Please design the sliding tube that carries the focusing lens over a laser cut. Zero is the shoulder of the nozzle that screws into its lower end; up is positive.

- Nozzle: M24 x 1 spigot, 8 mm long.
- Lens: 20 mm in diameter, 2 thick, its middle at 23.6 mm. At least 15 mm of it must stay clear.
- Lens ring: threaded M24 x 1 over 4 mm, with a nose 5.6 mm long that presses on the lens from below.
- Holder: a 30 mm bore from 11 to 56 mm, at mid-travel. Nothing may stand out above it.
- Lock: an M5 thumb screw through the holder's side, at 26 mm.

The user moves the focus 10 mm up or down by hand and locks it. The tube must not turn, as an air hose hangs on the nozzle. Fumes are about. 120 a year, one per machine.

Lens and slide must share an axis, so I turn the outside, lens seat and thread in one chucking, from 6061. The outside is 29.95 mm, for 0.05 of play in the holder. Anodising protects it from fumes.

At 44 mm long the tube stays 2 mm inside the holder at the top of its travel, and still has 23 mm of guidance at the bottom.

The lens rests against a ledge at 24.6 mm, with a 16 mm opening above. The ring's thread then sits between 13 and 17 mm. I cut the M24 x 1 to 19, two turns further, so the ring tightens on the lens and not on the thread's end.

A milled slot, 5.2 wide, 25 long and 1.2 deep, is centred at 26 mm. The M5 screw runs in it, which limits travel to 10 mm each way, stops rotation and locks the tube. Under the slot 1.8 mm of wall remains over the thread.

The model, in CadQuery:

```python
"""Upper lens tube."""

import cadquery as cq

RAIL_TOP = 725
DECK_T = 15
DECK_Z = RAIL_TOP + DECK_T
HEAD_Z = 1078
WING_Z = 83
BASE_PLATE_T = 10
ADAPTER_T = 12
Y_MODULE_Z = DECK_Z + BASE_PLATE_T
X_MODULE_Z = Y_MODULE_Z + WING_Z + ADAPTER_T
FIXTURE = (460, 350, 15)
FIXTURE_Z = X_MODULE_Z + WING_Z
WIRE_Z = FIXTURE_Z + FIXTURE[2] + 1
FOCAL, FOCUS_TRAVEL, LENS_D, LENS_T = 101.6, 10, 20, 2
TIP_GAP = 28
NOZZLE_L = 50
SPIGOT_D = 24
HOLDER_LOCK = 30
LENS_TUBE_D, LENS_TUBE_GAP, LOCK_SLOT_DEEP = 30, 12, 1.2
UPPER_TUBE_L = HEAD_Z - LENS_TUBE_GAP - WIRE_Z - TIP_GAP - NOZZLE_L
LENS_SEAT = FOCAL + LENS_T / 2 - TIP_GAP - NOZZLE_L  # depth in the tube
UP = (0, 0, 1)
NEAR = (0, -1, 0)

LENS_TUBE_PLAY, LENS_APERTURE, LENS_THREAD = 0.05, 16, 19
length = UPPER_TUBE_L

r, ring = (LENS_TUBE_D - LENS_TUBE_PLAY) / 2, LENS_SEAT - LENS_T
tube = (
    cq.Workplane("XZ")
    .polyline([(SPIGOT_D / 2, 0), (r, 0), (r, length - 0.5), (r - 0.5, length), (LENS_APERTURE / 2, length), (LENS_APERTURE / 2, LENS_SEAT),
               (LENS_D / 2 + 0.05, LENS_SEAT), (LENS_D / 2 + 0.05, ring), (SPIGOT_D / 2 - 0.5, ring),
               (SPIGOT_D / 2 - 0.5, LENS_THREAD), (SPIGOT_D / 2, LENS_THREAD)])  # M24 x 1
    .close()
    .revolve(360, (0, 0), (0, 1))
)
slot = (  # slot for the lock screw
    cq.Workplane(cq.Plane((0, r, length + LENS_TUBE_GAP - HOLDER_LOCK), xDir=UP, normal=NEAR))
    .slot2D(2 * FOCUS_TRAVEL - 0.2 + 5.2, 5.2)
    .extrude(LOCK_SLOT_DEEP)
)

result = tube.cut(slot)
```
